In the joint drive of a walking research robot, this part carries the motor's outer magnet ring round a fixed stator, with a 0.3 mm air gap, and passes up to 1.8 N m at 3,300 rpm to the sun shaft; 420 are needed a year. Counted rearward from the front face of its 12 × 18 × 4 mm ball bearing, the shaft offers a pilot of 8.02 mm from 0 to 1.8 and then a hexagon 6 across flats to 5.2, the magnet ring's 66.4 mm bore runs from at least 2 ahead of the datum to 0.7 behind it, and an encoder magnet of 10 × 1.5 must show its rear face at 7. Fixed parts reach back to 3.5 within 22 mm diameter and to 1.3 within 45, the winding ends at 0.2 within 62, and the housing behind is bored 67.8; in it a fixed socket begins at 3.7, outside 39 mm diameter.

The air gap of 0.3 mm decides the method: journal, shaft seat and magnet seat must run true to each other, so they are machined in one set-up after the back is turned. I take 7075, light and stiff enough for a web of 1.3 mm.

The rim is 66.48 mm, which presses 0.08 into the magnet ring. The web starts 1.8 behind the datum, 0.5 clear of the fixed hub, ends at 3.1, 0.6 clear of the socket, and is dished to 23.2 mm diameter round the 22 mm boss. Eight holes of 13 mm lighten it.

The shaft's pilot presses into a bore of 8.00 and centres it; a broached hexagon of 6.04 takes the torque. Pressing swells the journal by about 0.01, so it is made 11.97 and still slips into the bearing with retaining compound. A recess of 10.1 × 1.5 in the hub's rear end holds the encoder magnet flush.

The model, in CadQuery:

```python
"""Rotor bell. The datum, the front face of its bearing, lies at z = -20.5; rearward is -z."""

import math
import cadquery as cq

STACK_TOP = -5.5
STACKS = {"leg": 13, "arm": 9}  # the waist has the arms' motor
ROTOR_SEAT = 66.4
ROTOR_END = -21.2
GEAR_TOP = -5.5
GEAR_W = 9
FAST_W = 3
DISC_T = 2.3
GEAR_GAP = 0.1
GEAR_END = GEAR_TOP - GEAR_W
DISC_END = GEAR_END - 2 * GEAR_GAP - DISC_T
FAST_END = DISC_END - GEAR_GAP - FAST_W
THRUST_T = 0.3
RING_END = FAST_END - GEAR_GAP
GLUE_PLAY = 0.02  # for retaining compound
BULKHEAD = RING_END - THRUST_T
ROTOR_BEARING = (12, 18, 4)
ROTOR_BEARING_END = BULKHEAD - ROTOR_BEARING[2]
SUN_PILOT = 8
SUN_NECK = -22.5
SUN_HEX = 6
HEX_PLAY = 0.04
BELL_FRONT, BELL_WEB, BELL_RIM, DISH_D, DISH_FLOOR, DISH_T, BELL_HUB, BELL_END = -22.3, 1.3, 1.6, 23.2, -24.9, 1.1, 13, -27.5
BELL_HOLES, BELL_HOLE_D = 44, 13
MAGNET_D, MAGNET_H = 10, 1.5  # a bonded grade: it gives 22 to 25 mT in the encoder, which counts turns between 16 and 31

BELL_JOURNAL = ROTOR_BEARING[0] - GLUE_PLAY - 0.01  # the sun's pilot swells it by 0.01, and it still slips into its bearing: only the outer ring is pressed
BELL_SEAT, BELL_TOP = ROTOR_SEAT + 0.08, STACK_TOP - STACKS["leg"]


def rotor_bell_profile():
    """Its hub runs in the rotor bearing, and its web is dished round that bearing's boss."""
    journal, rim, hub, dish, magnet = BELL_JOURNAL / 2, BELL_SEAT / 2, BELL_HUB / 2, DISH_D / 2, MAGNET_D / 2 + 0.05
    back, dish_back = BELL_FRONT - BELL_WEB, DISH_FLOOR - DISH_T
    return [(SUN_PILOT / 2, BULKHEAD), (journal - 0.3, BULKHEAD), (journal, BULKHEAD - 0.3), (journal, ROTOR_BEARING_END), (hub, ROTOR_BEARING_END), (hub, DISH_FLOOR), (dish, DISH_FLOOR), (dish, BELL_FRONT),
            (rim - BELL_RIM, BELL_FRONT), (rim - BELL_RIM, BELL_TOP), (rim - 0.3, BELL_TOP), (rim, BELL_TOP - 0.3), (rim, ROTOR_END), (rim + 0.3, ROTOR_END), (rim + 0.3, back), (dish + BELL_WEB, back),
            (dish + BELL_WEB, dish_back), (hub, dish_back), (hub, BELL_END), (magnet, BELL_END), (magnet, BELL_END + MAGNET_H), (SUN_HEX / 2, BELL_END + MAGNET_H), (SUN_HEX / 2, SUN_NECK), (SUN_PILOT / 2, SUN_NECK)]


bell = cq.Workplane("XZ").polyline(rotor_bell_profile()).close().revolve(360, (0, 0, 0), (0, 1, 0))

sun_hex = (
    cq.Workplane("XY", origin=(0, 0, BELL_END))
    .polygon(6, (SUN_HEX + HEX_PLAY) / math.cos(math.radians(30)))
    .extrude(SUN_NECK - BELL_END)
)

windows = (
    cq.Workplane("XY", origin=(0, 0, BELL_FRONT - BELL_WEB))
    .polarArray(BELL_HOLES / 2, 0, 360, 8)
    .circle(BELL_HOLE_D / 2)
    .extrude(BELL_WEB)
)

result = bell.cut(sun_hex).cut(windows)
```
